The lower end of a vertical ball screw needs a holder that keeps it in line but lets it move lengthwise. Measured from the screw's axis and lower shoulder, a 6002 bearing (32 x 9) hangs right under the shoulder, may sit up to 2 mm lower, and the journal ends 13 mm down. The column's face is 24 mm in front of the axis, with slots for M6 nuts, their lips 2.1 mm thick, at 30 mm either side and holes for 8 mm dowels at 15 mm either side, 7 mm below the shoulder. Two guide rails, inner flanks 100 mm apart, take their alignment from this part. It also carries two 30 mm long rubber buffers with M6 studs, 40 mm either side and 16 mm behind the axis, tops 35 mm above the shoulder; a stalled lift presses on them with 2,750 N. We need 100 a year.

The part must locate a bearing, two rails and two buffers from one column face, so I mill it from a 6061-T6 block, 100 x 50 x 50.

- **Width:** 100 mm, so that both rails are set against its flanks.
- **Height:** the top is 5 mm above the shoulder, which puts 30 mm buffers at the right height.
- **Bearing seat:** 32 mm bore, 16.5 deep from the top. The bearing's lower face lies 14 mm down, which leaves 2.5 mm for the 2 mm of drop. A 26 mm bore goes on through.
- **Load:** two reamed holes take 8 mm dowels, 8 deep. If one took all 2,750 N it would bear 2,750 / (8 x 8) = 43 MPa, which the alloy carries easily.
- **Screws:** two M6 from the rear, heads sunk 7 mm, pull it to the column. The buffers stand 40 mm from the column, so a stalled lift tips the part about its lower edge. In a block 20 mm high the screws would sit only 10 mm above that edge, and each slot nut would be pulled with 2,750 x 40 / 10 / 2 = 5,500 N, where such thin lips hold about 2,500 N. So the block reaches 30 mm further down the column, which is free there, and is 50 mm high; the pull is then 2,750 x 40 / 40 / 2 = 1,375 N.
- **Buffers:** M6 threads 12 deep, blind, so 35 mm of floor stays under the drilled holes.

CAD program (build123d, mm):

```python
"""Floating support. The screw's axis is x = y = 0; z = 0 lies 15 below the screw's shoulder and 30 above the part's lower face."""

import math
from build123d import *

UP = (0, 0, 1)
DOWN = (0, 0, -1)
RIGHT = (1, 0, 0)
REAR = (0, 1, 0)
FRONT = (0, -1, 0)
SIDES = (-1, 1)
CUT = Mode.SUBTRACT
PITCH = {3: 0.5, 4: 0.7, 5: 0.8, 6: 1, 8: 1.25, 12: 1.75}
TAP_DRILL = {3: 2.5, 4: 3.3, 5: 4.2, 6: 5, 8: 6.8, 12: 10.2}
CLEARANCE = {3: 3.4, 4: 4.5, 5: 5.5, 6: 6.6, 8: 9}
COUNTERBORE = {3: 6.5, 4: 7.5, 5: 9.5, 6: 11, 8: 14}
RUN_OUT = 3  # pitches drilled under a blind thread
LEAD_IN, REAMING_STOCK = 0.5, 0.2
DOWEL = (8, 14)
DOWEL_IN = 8
COLUMN_SLOTS = (-60, -30, 0, 30, 60)
PLATE_CORNER = 2
SCREW_OFF = 24
RAIL_X = 60
RAIL_W = 20
SUPPORT_W, SUPPORT_Y, SUPPORT_SINK = 2 * RAIL_X - RAIL_W, (-SCREW_OFF, 26), 7  # both rails are set against the flanks of this dowelled support
BEARING_D = 32
BEARING_W = 9
BEARING_SHOULDER = 26
FLOATING_Z = 260
FLOATING_H = 20  # from z = 0 to the top
FLOATING_LEG = 30  # from z = 0 down the column, so that a stalled lift doesn't tear the slot nuts out
FLOATING_BOLTS = [(x, FLOATING_H / 2) for x in COLUMN_SLOTS[1::2]]
SUPPORT_DOWELS = [(s * 15, 8) for s in SIDES]  # they take the buffers' blows
BUFFERS = [(s * 40, 16) for s in SIDES]
BUFFER_THREAD = 12
LOWER_BUFFER = (20, 30, 6)
SCREW_FOOT = FLOATING_Z + 15
FLOATING_ROOM = 2.5  # under the floating bearing, for the screw's length tolerance and a cold column
FLOATING_SEAT = FLOATING_Z + FLOATING_H - SCREW_FOOT + BEARING_W + FLOATING_ROOM


def at(x, y, z, up=UP, along=None):
    """A place whose z points along up and whose x points along `along`."""
    return Plane((x, y, z), x_dir=along or (REAR if up[0] else RIGHT), z_dir=up).location


def both(width):
    return -width / 2, width / 2


def block(xs, ys, zs, corner=0, mode=Mode.ADD):
    """A box between limits, its upright edges rounded."""
    solid = Solid.make_box(xs[1] - xs[0], ys[1] - ys[0], zs[1] - zs[0], Plane((xs[0], ys[0], zs[0])))
    add(solid.fillet(corner, solid.edges().filter_by(Axis.Z)) if corner else solid, mode=mode)


def boss(d, length, starts=((0, 0, 0),), way=UP, mode=Mode.ADD):
    with Locations(*[at(*p, way) for p in starts]):
        Cylinder(d / 2, length, align=(Align.CENTER, Align.CENTER, Align.MIN), mode=mode)


def drill(d, depth, starts=((0, 0, 0),), way=UP):
    boss(d, depth, starts, way, CUT)


def sink(d, starts, way):
    """A 90 degree countersink or lead-in between two diameters, the larger at the face."""
    with Locations(*[at(*p, way) for p in starts]):
        Cone(d[0] / 2, d[1] / 2, (d[0] - d[1]) / 2, align=(Align.CENTER, Align.CENTER, Align.MIN), mode=CUT)


def seat(d, depth, z, way=DOWN):
    """A bore on the piece's axis, with its lead-in."""
    drill(d, depth, [(0, 0, z)], way)
    sink((d + 2 * LEAD_IN, d), [(0, 0, z)], way)


def tap_blind(m, depth, starts, way):
    drill(m, depth, starts, way)
    drill(TAP_DRILL[m], depth + RUN_OUT * PITCH[m], starts, way)


def drill_point(d, angle=118):
    Cone(d / 2, 0, d / 2 / math.tan(math.radians(angle / 2)), align=(Align.CENTER, Align.CENTER, Align.MIN), mode=CUT)


def ream_blind(d, depth, starts, way):
    """A reamed hole, and what its drill leaves under it."""
    drill(d, depth, starts, way)
    drill(d - REAMING_STOCK, depth + LEAD_IN, starts, way)
    with Locations(*[at(*p, way) * Pos(0, 0, depth + LEAD_IN) for p in starts]):
        drill_point(d - REAMING_STOCK)


def counterbore(m, head_depth, depth, starts, way, hole=None):
    drill(hole or CLEARANCE[m], depth, starts, way)
    drill(COUNTERBORE[m], head_depth, starts, way)


def on_z(points, z=0):
    return [(x, y, z) for x, y in points]


def on_y(points, y=0):
    return [(x, y, z) for x, z in points]


with BuildPart() as support:
    block(both(SUPPORT_W), SUPPORT_Y, (-FLOATING_LEG, FLOATING_H), PLATE_CORNER)
    seat(BEARING_D, FLOATING_SEAT, FLOATING_H)
    drill(BEARING_SHOULDER, FLOATING_H + FLOATING_LEG, [(0, 0, FLOATING_H)], DOWN)
    tap_blind(LOWER_BUFFER[2], BUFFER_THREAD, on_z(BUFFERS, FLOATING_H), DOWN)
    counterbore(6, SUPPORT_SINK, SUPPORT_Y[1] - SUPPORT_Y[0], on_y(FLOATING_BOLTS, SUPPORT_Y[1]), FRONT)
    ream_blind(DOWEL[0], DOWEL_IN, on_y(SUPPORT_DOWELS, SUPPORT_Y[0]), REAR)

result = support.part
```
